The right-hand cover of an indoor control box carries the hand-operated isolator and the supply inlet; 400 are made a year. Positions are in mm, to the right of the seam with the neighbouring cover and back from the case's front face. The case is 260 deep and ends at 182; its outer 3 is rounded by bends, and the seam gap is 0.5. M4 threads, which scatter by some tenths, lie at 6 and 173 right, 9 and 251 back. The isolator is centred at (50, 48), with a 10 mm shaft and four M4 screws on a 36 square. The inlet's insert, 21.5 x 15, is centred at (117, 41), and its four M3 screws lie on 31 x 42 round (117, 45). A stiffening plate under the inlet takes a leaning hand's 200 N. Turning the isolator takes up to 2.3 N·m. An M6 earth stud, a separate part, is welded to the cover's underside at (97, 92).

Both units are bought, so their cut-outs set the openings and the rest stays a flat plate. It is 1.5 mm DC01, laser cut and powder coated, 178.75 x 254 mm. It stops where the case's bends begin, 3 mm from the edges. The powder coat insulates, so the cover is earthed through its stud, which is welded on before coating and masked.

The isolator gets a 12 mm shaft hole and four 4.5 mm holes. Its screws lie 25.5 mm from the shaft, so 2.3 N·m puts only about 23 N on each, and this torque calls for no reinforcement.

The inlet's window is 22.5 x 16 mm, 0.5 mm clear of the insert all round, with four 3.4 mm holes for its screws. The stiffening plate takes the load at this opening, so the whole cover need not be thicker.

The corner holes are 5.5 mm for M4 screws, which takes up the scatter of the threads.

CAD program (FreeCAD, mm):

```python
"""Switch cover. x runs from the case's middle, 18 mm left of the seam, y from its front face, z up from the cover's underside."""

import FreeCAD as App
import Part
from FreeCAD import Vector

LENGTH = 400
DEPTH = 260  # of the case, front to back
SHEET, BEND_R = 1.5, 1.5
EDGE = SHEET + BEND_R  # the cover stops where the case's bends begin
END_X = LENGTH / 2
MID_Y = DEPTH / 2
SPLIT_X, SPLIT_GAP, COVER_R = 18, 0.5, 1  # seam between the covers; the case is for indoors and has no seal
INSET, SPLIT_INSET = 9, 6  # screws from the case's edges and from the split
SWITCH_SCREWS_X = (SPLIT_X + SPLIT_INSET, END_X - INSET)
CLEAR = {3: 3.4, 4: 4.5, 8: 9}
COVER_HOLE = 5.5  # takes up the scatter of bends and welds
SWITCH_X, SWITCH_Y = 68, 48
SWITCH_GRID = (36, 36, 2, 2)
SHAFT_HOLE = 12
INLET_X, INLET_Y = 135, 41
INSERT_W = 21.5
INSERT_L = 15
INSERT_R = 1.5
INLET_GRID, FOOT_Y = (31, 42, 2, 2), 4
INLET_WINDOW = (INSERT_W + 1, INSERT_L + 1, INSERT_R)


def rounded_plate(x, y, width, depth, radius):
    """Sheet-thick plate centred on (x, y), with rounded corners."""
    box = Part.makeBox(width, depth, SHEET, Vector(x - width / 2, y - depth / 2, 0))
    corners = [e for e in box.Edges if e.BoundBox.ZLength > SHEET / 2]
    return box.makeFillet(radius, corners)


def holes(diameter, points):
    return [Part.makeCylinder(diameter / 2, SHEET, Vector(x, y, 0)) for x, y in points]


def grid(x, y, dx, dy, nx, ny):
    """Points of a grid centred on (x, y)."""
    return [
        (x + (i - (nx - 1) / 2) * dx, y + (j - (ny - 1) / 2) * dy)
        for i in range(nx)
        for j in range(ny)
    ]


def cover_screws(xs):
    return [(x, y) for x in xs for y in (INSET, DEPTH - INSET)]


def cover(left, right, screws_x):
    plate = rounded_plate((left + right) / 2, MID_Y, right - left, DEPTH - 2 * EDGE, COVER_R)
    return plate.cut(holes(COVER_HOLE, cover_screws(screws_x)))


blank = cover(SPLIT_X + SPLIT_GAP / 2, END_X - EDGE, SWITCH_SCREWS_X)

cutouts = holes(SHAFT_HOLE, [(SWITCH_X, SWITCH_Y)])
cutouts += holes(CLEAR[4], grid(SWITCH_X, SWITCH_Y, *SWITCH_GRID))
cutouts.append(rounded_plate(INLET_X, INLET_Y, *INLET_WINDOW))
cutouts += holes(CLEAR[3], grid(INLET_X, INLET_Y + FOOT_Y, *INLET_GRID))

result = blank.cut(cutouts)
Part.show(result)
```
